- Bearing that joins a switch handle outside a steel box to the drive plate inside; it swings through 80 degrees.
- Datum: outer face of the end wall, inward positive, in mm.
- End wall from 0 to 1.5, with a 26.4 mm hole. Bearing plate from 1.5 to 4.5, with a 26.3 mm hole.
- The handle's inner face lies at -3, the drive plate's outer face at 4.7. Neither may rub on the box.
- Two 5 mm rivets, 15 mm apart across the axis, run through handle, hub and drive plate.
- Load: a 150 N pull 106 mm from the axis, held by a stop at 23 mm radius: 150 x 106 / 23 = 690 N. With the pull itself, the bearing takes up to 840 N.
- Greased, in dry rooms.
- 1,500 a year.

Handle and drive plate lie on opposite sides of two sheets, so a stepped disc passes through and holds them 7.7 mm apart. It is turned from free-cutting steel bar, which machines quickly, then drilled for the rivets and zinc plated.

The body is 26 mm in diameter. It has 0.3 mm of play in the bearing plate and a little more in the end wall, so the 3 mm plate carries it. The mean pressure there is 840 / (26 x 3) = 11 MPa, low enough for greased steel.

A flange 34 mm wide and 2.7 mm thick sits under the handle. It overlaps the wall's hole by 3.8 mm all round, so the hub cannot be pushed into the box, and stops 0.3 mm short of the wall. The drive plate holds it the other way, with 0.2 mm of play.

The 5.1 mm rivet holes leave almost 3 mm of steel to the rim.

The model, in CadQuery:

```python
"""Hub. z = 0 is its face under the handle, 3 mm outside the end wall's outer face; z runs inward.

LEFT, HANDLE_X and LEVER_X are measured inward from a plane 2 mm outside that wall face.
"""

import cadquery as cq

SKIN = 1.5
PLATE = 3
PLAY = 0.2
LEFT = 2
HANDLE_X, LEVER_X = -4, LEFT + SKIN + PLATE + PLAY
HUB_D, HUB_FLANGE, HUB_PITCH = 26, 34, 15
TAIL_HOLE = 5.1
HUB_L = LEVER_X - HANDLE_X - PLATE
HUB_STEP = LEFT - HANDLE_X - PLATE - 0.3
HUB_PROFILE = [(0, 0), (HUB_FLANGE / 2, 0), (HUB_FLANGE / 2, HUB_STEP), (HUB_D / 2, HUB_STEP), (HUB_D / 2, HUB_L - 0.4), (HUB_D / 2 - 0.4, HUB_L), (0, HUB_L)]

hub = (
    cq.Workplane("XZ")
    .polyline(HUB_PROFILE)
    .close()
    .revolve(360, (0, 0, 0), (0, 1, 0))
    .faces(">Z")
    .workplane(origin=(0, 0, HUB_L))
    .pushPoints([(0, y) for y in (HUB_PITCH / 2, -HUB_PITCH / 2)])
    .hole(TAIL_HOLE)
)

result = hub
```
